A 5 mm ball sits in a cone under a platform. It needs a spring that presses it up into the cone with 8 to 10 N and still does so as the joint wears. Quantity: 450 a year.

Datum: the ball's vertical axis and the platform's underside, x outward. The ball's centre is 0.94 mm above the underside, so part of the ball hangs below it. Its 1.8 mm neck runs down and outward, 30° off vertical, and swings up to 14° in any direction. The ball and neck also turn up to 21° about the vertical. The spring must not touch the neck.

The platform has M2 threads at x = −15.5, y = ±2.8. A block clamps whatever lies under the platform from x = −19 to −13; inward of x = −27 is the light path. The ball has to go in before the spring, which then slides in from the side.

The spring must pass round a neck that is already there, so it is a fork, open at its outer end. A flat blank is enough: the ball's own position bends it. I laser-cut it from 0.4 mm stainless spring steel 301, 22 × 12 mm.

The slot is 4 mm wide. Its edges meet the 5 mm ball 1.5 mm below its centre, which is 0.56 mm below the platform, so that is the bend. Over the free 13 mm, the stiffness is about 190,000 × 12 × 0.4³ / (4 × 13³) = 16.6 N/mm, which gives about 9 N. The stress at the clamp is 6 × 9 × 13 / (12 × 0.4²) = 366 MPa, modest for this steel. A little wear costs little force.

The neck leans outward, so from just beyond the ball's centre the slot flares from 4 to 7 mm and leaves it room to swing and turn.

Two 2.4 mm holes take the clamp screws.

The part in OpenSCAD (millimetres):

```openscad
// Fork spring. Drawn with its underside on z = 0; its top, at z = FORK_T, lies against the platform's underside.

$fn = 96;

CLEAR = 2.4;  // clearance hole for an M2 screw
FOOT_R = 1;
FORK_X = [-19, 3];
FORK_W = 12;
FORK_T = 0.4;
FORK_SLOT = 4;
FORK_SCREWS = [[-15.5, -2.8], [-15.5, 2.8]];
FLARE_X = 0.5;  // the slot opens from just beyond the ball's centre, so that the neck clears it however it swings and turns
FLARE_W = 7;
eps = 0.01;

module outline() {
    offset(r = FOOT_R) offset(delta = -FOOT_R)
        translate([FORK_X[0], -FORK_W / 2])
            square([FORK_X[1] - FORK_X[0], FORK_W]);
}

module slot() {
    hull()
        for (x = [-FORK_SLOT / 2, FORK_W - FORK_SLOT * 3 / 2])
            translate([x, 0]) circle(d = FORK_SLOT);
}

module flare() {
    polygon([
        [FLARE_X, -FORK_SLOT / 2],
        [FORK_X[1], -FLARE_W / 2],
        [FORK_X[1] + eps, -FLARE_W / 2],
        [FORK_X[1] + eps, FLARE_W / 2],
        [FORK_X[1], FLARE_W / 2],
        [FLARE_X, FORK_SLOT / 2]
    ]);
}

module fork() {
    linear_extrude(FORK_T)
        difference() {
            outline();
            slot();
            flare();
            for (p = FORK_SCREWS)
                translate(p) circle(d = CLEAR);
        }
}

fork();
```
